- A hollow, cranked lance hangs under a drone's rotor and carries a spray head. This part closes its open side.
- Datum: rotor axis at the lance's top; depths downward. The joint with the other half is the plane through both axes.
- Other half: posts for 2.9 mm screws, 22 mm inboard at depth 89 and 34 mm inboard at depth 131.
- Support tube: 20 mm, on the rotor axis, ends at depth 41; 3 mm side holes at depth 13 take the tips of the collar's screws.
- Collar: 35 mm bore, slides over the top, with side screws at depth 13.
- Valve: 14 mm neck, 4 mm outboard, enters from below at depth 85.
- Spray head: 32.5 mm bore, 66 mm inboard, depth 143 to 159, with side screws at depth 151.
- Leads run inside from tube to spray head.
- Load: 0.2 kg at the spray head, at 1.8 g; 0.2 N m from its motor.
- Pesticide and fertiliser; 20,000 a year.

Splitting the lance along its middle lets valve and leads be laid in before it is closed, and makes each half a simple moulding. I use PA6-GF30 with a 2.2 mm wall, 18 mm deep, with 2° of draft.

Two lands, each 2 mm wide and bored 20.1 mm, steady the support tube near the top and near its end, 37 mm apart. The spray head's 3.5 N at 66 mm is 0.23 N m, so each land takes about 6 N. Between them the neck is hollow, which avoids a thick wall.

The neck is 34 mm outside for the collar, and the spigot for the spray head 32 mm. Both have small bosses inside for their side screws. The lands leave the tube 0.1 mm of play and can't hold it by friction, so the collar's two screws, with their tips in the tube's holes, carry the lance's weight and the motor's 0.2 N m, which is about 11 N each.

The two closing screws sit in 6.6 mm wells with a 2.5 mm floor, so their heads are sunk and short screws reach the posts. The outer edge has a 2.5 mm chamfer. A sharp corner inside it would leave only 1.3 mm of wall there, so the core's edge has a 1.3 mm chamfer, which keeps the wall at 2.2 mm.

The model, in FreeCAD:

```python
"""Lance lid. Origin on the rotor axis, 143 mm above the lance's top; x points outboard, z up."""

import math
import FreeCAD as App
import Part
from FreeCAD import Vector

DRAFT = 1
PILOT = 2.3  # for 2.9 mm thread-forming screws
SPINDLE_D = 20
SPINDLE_END = -184
PIPE_X = 4
NECK_D = 34
NECK_TOP = -143
COLLAR_SCREW_Z = -156
LANCE_HALF, LANCE_WALL, CRANK, LANCE_FOOT = 18, 2.2, -66, -286
LANCE_OUTLINE = [(20, -188), (-20, -188), (-86, -264), (-86, LANCE_FOOT), (-24, LANCE_FOOT), (-14, -228), (20, -228)]
LANCE_SCREWS = [(-22, -232), (-34, -274)]
SPIGOT_END, LANCE_SPIGOT_D, ATOMIZER_SCREW_Z = -302, 32, -294
VALVE_NECK_D = 14
Y = Vector(0, 1, 0)
Z = Vector(0, 0, 1)


def tan(angle):
    return math.tan(math.radians(angle))


def outline(points, y, radius, inset=0, splines=()):
    """Wire at y: a counterclockwise (x, z) polygon, its corners rounded, then moved inwards by the inset.

    Its edges are a corner and a side in turn; those numbered in splines become splines.
    """
    corners = [Vector(x, y, z) for x, z in points]
    arcs = []
    for i, corner in enumerate(corners):
        a = (corners[i - 1] - corner).normalize()
        b = (corners[(i + 1) % len(corners)] - corner).normalize()
        half = a.getAngle(b) / 2
        reach = radius / math.tan(half)
        centre = corner + (a + b).normalize() * (radius / math.sin(half))
        middle = centre + (corner - centre).normalize() * radius
        convex = a.cross(b).y > 0
        scale = 1 - inset / radius if convex else 1 + inset / radius
        arcs.append([centre + (p - centre) * scale for p in (corner + a * reach, middle, corner + b * reach)])
    edges = []
    for i, arc in enumerate(arcs):
        edges.append(Part.Arc(*arc).toShape())
        edges.append(Part.LineSegment(arc[2], arcs[(i + 1) % len(arcs)][0]).toShape())
    for i in splines:
        edges[i] = edges[i].toNurbs().Edges[0]
    return Part.Wire(edges)


def pad(points, radius, inset, height, draft, chamfer, splines=()):
    """Raises an outline from just below y = 0, narrowing by the draft, and chamfers its top; the walls in splines are spline surfaces."""
    foot = outline(points, -1, radius, inset - tan(draft), splines)
    top = outline(points, height, radius, inset + height * tan(draft))
    solid = Part.makeLoft([foot, top], True, True)
    return solid.makeChamfer(chamfer, [e for e in solid.Edges if e.CenterOfMass.y > height - 0.01])


def turned(profile):
    """Revolves a profile of (radius, height) about the z axis, with the seam at -y."""
    points = [Vector(0, -r, z) for r, z in profile]
    return Part.Face(Part.makePolygon(points + points[:1])).revolve(Vector(0, 0, 0), Z, 360)


def boss(at, along, d, height, draft=0):
    """A round boss or cored hole, of diameter d at its root; an upright one has its seam at -y."""
    if draft:
        return Part.makeCone(d / 2, d / 2 - height * tan(draft), height, Vector(*at), along)
    return Part.makeCylinder(d / 2, height, Vector(*at), along).rotated(Vector(*at), along, -90)


# the sloping side and the foot, each with its two corners, are spline surfaces
lance = pad(LANCE_OUTLINE, 6, 0, LANCE_HALF, 2, 2.5, (2, 3, 4, 6, 7, 8))
lance = lance.fuse(turned([(0, NECK_TOP), (SPINDLE_D / 2 + 1, NECK_TOP), (NECK_D / 2, NECK_TOP - 0.2), (NECK_D / 2, -192), (0, -192)]))
lance = lance.fuse(boss((CRANK, 0, SPIGOT_END), Z, LANCE_SPIGOT_D, LANCE_FOOT + 3 - SPIGOT_END))
core = pad(LANCE_OUTLINE, 6, LANCE_WALL, LANCE_HALF - LANCE_WALL, 2, 1.3)  # keeps the wall behind the outer chamfer
lance = lance.cut(core)
inside, grip = NECK_D / 2 - LANCE_WALL, SPINDLE_D / 2 + 0.05
lance = lance.cut(turned([(0, NECK_TOP), (grip, NECK_TOP), (grip, NECK_TOP - 2), (inside, NECK_TOP - 2.3), (inside, SPINDLE_END + 4.3), (grip, SPINDLE_END + 4), (grip, SPINDLE_END + 2), (inside, SPINDLE_END + 1.7), (inside, -195), (0, -195)]))
lance = lance.cut(boss((CRANK, 0, SPIGOT_END), Z, LANCE_SPIGOT_D - 2 * LANCE_WALL, LANCE_FOOT + 6 - SPIGOT_END))
lance = lance.cut(boss((PIPE_X, 0, -232), Z, VALVE_NECK_D, 10))
lance = lance.cut(Part.makeBox(200, 50, 250, Vector(-120, -50, -320))).removeSplitter()
lance = lance.fuse(boss((0, inside + 1, COLLAR_SCREW_Z), -Y, 7.5, inside + 1 - grip, DRAFT))
lance = lance.cut(boss((0, 0, COLLAR_SCREW_Z), Y, PILOT, 20))
lance = lance.fuse(boss((CRANK, LANCE_SPIGOT_D / 2 - 1, ATOMIZER_SCREW_Z), -Y, 6.5, 7, DRAFT))
lance = lance.cut(boss((CRANK, 0, ATOMIZER_SCREW_Z), Y, PILOT, 20))
for x, z in LANCE_SCREWS:
    lance = lance.fuse(boss((x, 0, z), Y, 10, LANCE_HALF - 1, -DRAFT))
    lance = lance.cut(boss((x, 0, z), Y, 3.2, 3))
    lance = lance.cut(boss((x, 2.5, z), Y, 6.6, LANCE_HALF, -DRAFT))

result = lance.removeSplitter()
Part.show(result)
```
